- One half of a small gimbal camera's housing: it holds the camera module and is turned by the pitch motor.
- Datum: pitch axis is x, lens looks toward −y, halves meet at x = 0; this half lies at +x.
- Pitch motor: its face is at x = 15, with M2 threads at y, z = ±5 for 5 mm screws that need 3 mm of thread. A loom comes through its 3.6 mm bore.
- Module: 19 × 10 × 19 mm block from y = −8 to 2; lens 23.3 mm across, ahead to y = −29. A glass disc, 23.3 × 1.5 mm, lies before it; its middle 15 mm must stay clear.
- Other half: two 2.2 × 9.5 mm tapping screws come from it at y = 10, z = ±7.5.
- An arm passes behind at y = 19.5. On its inside stand four screw heads, 1.6 mm high, and between them run two looms, 1.4 mm thick, with their middles at y = 18. The camera tilts from 90° down to 25° up.
- Light rain; every gram loads the motors.
- 500 a year.

The housing must be light and tough, so it is moulded in PC-ABS with 1.8 mm walls. Parted at x = 0, the half draws straight off its core.

Round the pitch axis the body has a radius of 17 mm. It can tilt through the full range and keep 2.5 mm from the arm behind, but only 19.5 − 1.6 − 17 = 0.9 mm from the screw heads on it and 18 − 0.7 − 17 = 0.3 mm from the looms. The looms must be stuck to the arm, so that they can't bow out and rub on the housing. A 27 mm barrel runs forward to y = −33 and fits round the lens, which is glued into this half and so holds the module. Its front wall is 2.5 mm thick, with a 15 mm opening, and the glass is bonded behind it.

The side wall bolts straight to the motor: a 5 mm screw passes 1.8 mm of plastic and has 3.2 mm left for thread. A 5 mm hole between the four screws lets the loom in. Two bosses, 5.6 mm across with 1.8 mm cored holes, take the tapping screws behind the module. The side wall's outer edge is rounded to 3.5 mm, and the barrel's rim is bevelled by 1 mm.

Unsealed, the housing wouldn't keep out rain: the halves meet in a plain butt joint, the glass is bonded to this half only, and the loom's hole is open. So a dab of silicone fills the hole round the loom before the module covers it. When the housing is closed, a 1 mm bead is laid along the joint, round the two screw holes in it and along the free half of the glass's edge; what squeezes out is wiped off flush, as the looms pass only 0.3 mm away. Together dab and bead weigh about 0.2 g; to open the housing again, the bead is cut. The silicone is a neutral-cure alkoxy grade: acetic ones corrode copper, and oxime ones can crack polycarbonate.

CAD program (CadQuery, mm):

```python
"""Camera shell."""

import math
import cadquery as cq

DEEP_DRAFT = 0.6
M2_CLEAR = 2.4
GIMBAL_SCREW_PITCH = 10
GIMBAL_BORE = 5
CAMERA_R, CAMERA_W, BARREL_R, BARREL_L, CAMERA_WALL, WINDOW_R = 17, 30, 13.5, 33, 1.8, 7.5
CAMERA_SCREWS = [(10, -7.5), (10, 7.5)]


def camera_body(inset=0):
    r, half, barrel, front = CAMERA_R - inset, CAMERA_W / 2 - inset, BARREL_R - inset, inset * 1.4 - BARREL_L
    body = (
        cq.Workplane("XY")
        .polyline([(-half, 0), (-half, r - 0.4), (0, r), (half, r - 0.4), (half, 0)])
        .close()
        .revolve(360, (0, 0), (1, 0))
        .faces("<X or >X")
        .edges()
        .fillet(3.5 - inset)
    )
    rim = [(barrel, front)] if inset else [(barrel - 1, front), (barrel, front + 1)]
    tube = (
        cq.Workplane("XY")
        .polyline([(0, front - 0.5), *rim, (barrel, -5), (0, -5)])
        .close()
        .revolve(360, (0, 0), (0, 1))
    )
    return body.union(tube)


def make_camera_shell(boss_d=5.6):
    """Silicone seals the loom's hole, and on closing the joint, its screw holes and the glass's free edge."""
    bosses = (
        cq.Workplane("YZ")
        .pushPoints(CAMERA_SCREWS)
        .circle(boss_d / 2)
        .extrude(CAMERA_W / 2, taper=-math.degrees(math.atan(0.3 / (CAMERA_W / 2))))
    )
    window = cq.Workplane("XZ", origin=(0, -BARREL_L / 2, 0)).circle(WINDOW_R).extrude(BARREL_L)
    half_space = cq.Workplane("YZ").rect(4 * BARREL_L, 4 * BARREL_L).extrude(CAMERA_W)
    shell = camera_body().cut(camera_body(CAMERA_WALL).cut(bosses)).cut(window).intersect(half_space)

    # The screw holes are moulded on pins with draft.
    depth = 11
    pins = (
        cq.Workplane("YZ")
        .pushPoints(CAMERA_SCREWS)
        .circle(1.8 / 2 + math.tan(math.radians(DEEP_DRAFT)) / 2 * depth)
        .extrude(depth, taper=DEEP_DRAFT)
    )
    bore = cq.Workplane("YZ").circle(GIMBAL_BORE / 2).extrude(CAMERA_W)
    motor_screws = (
        cq.Workplane("YZ")
        .rarray(GIMBAL_SCREW_PITCH, GIMBAL_SCREW_PITCH, 2, 2)
        .circle(M2_CLEAR / 2)
        .extrude(CAMERA_W)
    )
    return shell.cut(pins).cut(bore).cut(motor_screws)


result = make_camera_shell()
```
